1.6 million a year, 32 in each mower: this is the inside of the small free rollers on the front wheels' rims. It joins a steel pin to a rubber tread.

The pin is 5 mm thick and 50 long. It turns together with the core, its ends running in plastic arms whose faces stand 42 mm apart. The tread is 40 mm long, 32 across in the middle and about 27 at the ends, and is pressed round the core at about 160 °C. The core's ends, not the rubber, should touch the arms if the roller shifts sideways. A landing can put 275 N on one roller. Grit and water reach the ends. If a pin comes loose it is still trapped between the arms.

The rubber press sets the material: at 160 °C polypropylene would be close to melting, while PA6-GF30 keeps its shape. At 1.6 million a year it must drop from the mould ready for use.

The tool parts at mid-length. The outside is 12 mm there and falls to 11.6 at both ends, and the bore opens from the middle outward, so each half releases cleanly. Only about the middle 11 mm of the bore grips the pin, with at most 0.06 mm interference on the diameter. The rest guides it in, which keeps the pressing force low without reaming.

A collar 9.6 across stands 0.7 mm beyond the tread at each end. That makes the core 41.4 long, with 0.3 mm of play at each arm, and the hard collar rubs instead of the rubber.

The part in build123d (millimetres):

```python
"""Roller core."""

import math
from build123d import *

Z = Vector(0, 0, 1)


def outline(corners, z=0, inset=0):
    """A closed wire at height z through corners (x, y) or (x, y, radius), moved inward by inset."""
    if sum(a[0] * b[1] - b[0] * a[1] for a, b in zip(corners, [*corners[1:], corners[0]])) < 0:
        corners = corners[::-1]
    points, bends, edges = [Vector(c[0], c[1], z) for c in corners], [], []
    for k, p in enumerate(points):
        u, v = (p - points[k - 1]).normalized(), (points[(k + 1) % len(points)] - p).normalized()
        turn, middle = math.atan2(u.cross(v).Z, u.dot(v)), Z.cross(u + v).normalized()
        p += middle * (inset / math.cos(turn / 2))
        if len(corners[k]) > 2 and corners[k][2]:
            r = max(corners[k][2] - math.copysign(1, turn) * inset, 0.4)
            reach = r * abs(math.tan(turn / 2))
            bends.append((p - u * reach, p + middle * math.copysign(r / math.cos(turn / 2) - r, turn), p + v * reach))
        else:
            bends.append((p,))
    for bend, following in zip(bends, [*bends[1:], bends[0]]):
        if len(bend) > 1:
            edges.append(Edge.make_three_point_arc(*bend))
        edges.append(Edge.make_line(bend[-1], following[0]))
    return Wire(edges)


def lathe(*profile):
    """The half section (r, z) or (r, z, radius), for a revolve about z."""
    return Plane.XZ * Face(outline(list(profile)))


ROLLER_L = 40
CORE_D = 12
PIN_D = 5

with BuildPart() as core:
    half = ROLLER_L / 2
    revolve(lathe(
        (PIN_D / 2 - 0.03, 2.5), (PIN_D / 2 - 0.03, -2.5), (PIN_D / 2 + 0.14, -half - 0.7), (4.8, -half - 0.7), (4.8, -half),
        (CORE_D / 2 - 0.2, -half), (CORE_D / 2, 0), (CORE_D / 2 - 0.2, half), (4.8, half), (4.8, half + 0.7),
        (PIN_D / 2 + 0.14, half + 0.7),
    ), Axis.Z)

result = core.part
```
